- Outside half of a toy robot's left forearm. With its inner half it traps the upper arm and the hand.
- Datum: elbow axis in the plane where the halves meet. x outward, y back, z up the arm.
- Upper arm: flat eye 6.4 across, 3.2 thick, bore 3.8, centred on the datum; shank 3.4 wide. Bends from −7° to 92° forward.
- Hand: peg rising from z −8, 4 mm thick and 1.6 long, then a head 5.6 × 1.3 and a nose 2.1 × 0.6. It turns all the way round, without a stop.
- Rubber rings: 3.5 × 1 on the eye's outer face, 2 × 1 round the nose, each squeezed by 0.24. Their friction keeps elbow and wrist as posed.
- Inner half: socket 3.63 across on the elbow axis, floor at x −2.2; hole 1.28 across, 1.4 deep, at y 3.2, z −3.5. A 1.7 × 6 screw on the elbow axis, head seated at x −3.1.
- 90 N pull on the hand, 0.34 N m at the elbow.
- 200,000 a year.

Both joints lie on the parting plane, so half of each can be moulded straight into ABS without slides.

The elbow pivot belongs to this half. It is 3.55 mm at its tip and bottoms in the inner socket, so the screw closes the halves without pinching the eye. Its 1.4 mm bore gives the screw about 5 mm of thread. A 1.2 mm dowel stops the halves turning about it.

The eye's recess is 1.7 mm deep, 0.1 clear. A deeper seat, floored at x 2.36, holds the elbow ring, which alone pushes the eye across.

At the wrist a ledge catches the peg's head. The two halves together offer 8.9 mm², so 90 N gives 10 MPa. Above it the second ring has 0.76 mm of height.

The upper front corner is cut away and the slot runs deep there, so that the upper arm can fold to 92°.

The model, in CadQuery:

```python
"""Left outer forearm."""

import math
import cadquery as cq

FOREARM = 8
PLAY = 0.1
FIT = 0.04
LEAD_IN = 0.3
SMALL_PILOT = 1.35
SQUEEZE = 0.24
ELBOW_RING = (3.5, 1)
WRIST_RING = (2, 1)
EYE_D, EYE_T, ELBOW_PIN, ELBOW_SOCKET, SHANK_W = 6.4, 3.2, 3.6, 0.6, 3.4
FOREARM_SIDE = [(4.1, -FOREARM), (4.7, -1.5), (4.4, 4.6)]  # radius, z from the elbow
PAD_Y, PAD_Z = 4.8, -4.3  # round pads on the forearm
DOWEL, DOWEL_D = (3.2, -3.5), 1.2
PEG_D, PEG_L, PEG_HEAD_D, PEG_HEAD_L = 4, 1.6, 5.6, 1.3
PEG_TOP = PEG_L + PEG_HEAD_L
NOSE_RELIEF_D = 2.2  # in the forearm, over the gate's mark on the peg's nose


def tan(degrees):
    return math.tan(math.radians(degrees))


def along_x(x=0, y=0, z=0):
    return cq.Plane((x, y, z), (0, 1, 0), (1, 0, 0))


def along_y(x=0, y=0, z=0, way=1):
    return cq.Plane((x, y, z), (1, 0, 0), (0, way, 0))


def turned(profile, at):
    """A profile of (radius, height) revolved about the plane's normal; a third number rounds that corner."""
    points = [c[:2] for c in profile]
    sketch = cq.Sketch().polygon(points + points[:1])
    for u, v, radius in (c for c in profile if len(c) > 2):
        sketch = sketch.vertices(cq.selectors.NearestToPointSelector((u, v, 0))).fillet(radius).reset()
    return (
        cq.Workplane(cq.Plane(at.origin, at.yDir, at.xDir))
        .placeSketch(sketch)
        .revolve(360, (0, 0, 0), (0, 1, 0))
    )


def pin(diameter, start, end, at, draft=1.0):
    """A round boss or core pin along the plane's normal, which narrows from start to end."""
    return turned([(0, start), (diameter / 2, start), (diameter / 2 - abs(end - start) * tan(draft), end), (0, end)], at)


def peg(diameter, root, tip, at, draft=1.0):
    """A pin of that diameter at its tip, which is chamfered."""
    r, lead = diameter / 2, math.copysign(LEAD_IN, tip - root)
    return turned([(0, root), (r + abs(tip - root) * tan(draft), root), (r + LEAD_IN * tan(draft), tip - lead), (r - LEAD_IN * 0.7, tip), (0, tip)], at)


def gland(ring):
    """The height to which an O-ring is squeezed."""
    return ring[1] * (1 - SQUEEZE)


def elbow_slot(relief=0):
    """Deep in front, where the upper arm lies when the elbow is bent."""
    depth = 1 + EYE_T / 2 + relief
    shank = (
        cq.Workplane(along_x(-1))
        .polyline([(-7, -SHANK_W / 2 - 0.25), (0, -SHANK_W / 2 - 0.25), (2.1, 1), (2.15, 3.3), (7, 3.3), (7, 9), (-7, 9)])
        .close()
        .extrude(depth)
    )
    return cq.Workplane(along_x(-1)).circle(EYE_D / 2 + 0.2).extrude(depth).union(shank)


def wrist_seat():
    """The ring on the peg's nose presses its head onto the ledge; inside the ring the roof is open to the elbow's slot."""
    neck, head, ring, roof = PEG_D / 2 + FIT, PEG_HEAD_D / 2 + PLAY, WRIST_RING[0] / 2 + 1.3 * WRIST_RING[1], PEG_TOP + gland(WRIST_RING)
    bore, top = NOSE_RELIEF_D / 2, FOREARM - EYE_D / 2 + 0.2
    return turned([(0, -1), (neck, -1), (neck, PEG_L, 0.2), (head, PEG_L + 0.04), (head, PEG_TOP + PLAY), (ring, PEG_TOP + 2 * PLAY), (ring, roof),
                   (bore, roof), (bore, top), (0, top)], cq.Plane((0, 0, -FOREARM), (1, 0, 0), (0, 0, 1)))


def elbow_gland():
    return pin(ELBOW_RING[0] + 2.9 * ELBOW_RING[1], 0, EYE_T / 2 + gland(ELBOW_RING), along_x())


# The half on the +x side, about the elbow
elbow, cheek = along_x(), EYE_T / 2
(r0, z0), middle, (r1, z1) = FOREARM_SIDE
half = (
    cq.Workplane("XZ")
    .moveTo(r0, z0 + 0.15)
    .threePointArc(middle, (r1, z1))
    .lineTo(0, z1 + 0.2)
    .lineTo(0, z0)
    .close()
    .revolve(360, (0, 0, 0), (0, 1, 0))
)
for way in (1, -1):  # a round pad on front and back
    half = half.union(turned([(0, 3), (2.1, 3), (1.9, PAD_Y, 0.25), (0, PAD_Y)], along_y(0, 0, PAD_Z, way)))
half = half.cut(cq.Workplane("XY").box(200, 200, 200).translate((-100, 0, 0)))
half = half.cut(
    cq.Workplane(along_x(-1))
    .polyline([(-6, 1), (-1.8, 5), (-1.8, 9), (-6, 9)])
    .close()
    .extrude(8, taper=-1)
)
half = half.cut(elbow_slot(PLAY)).cut(wrist_seat())
half = half.cut(elbow_gland())  # its ring presses the eye onto the other cheek
half = half.union(peg(ELBOW_PIN - 0.05, cheek + 1, -cheek - ELBOW_SOCKET, elbow, 0.55))  # the pivot
half = half.cut(pin(SMALL_PILOT + 0.05, -3, 3.6, elbow, 0.5))
half = half.union(peg(DOWEL_D, 0.5, -1.2, along_x(0, *DOWEL), 0))  # a dowel clocks the halves

result = half
```
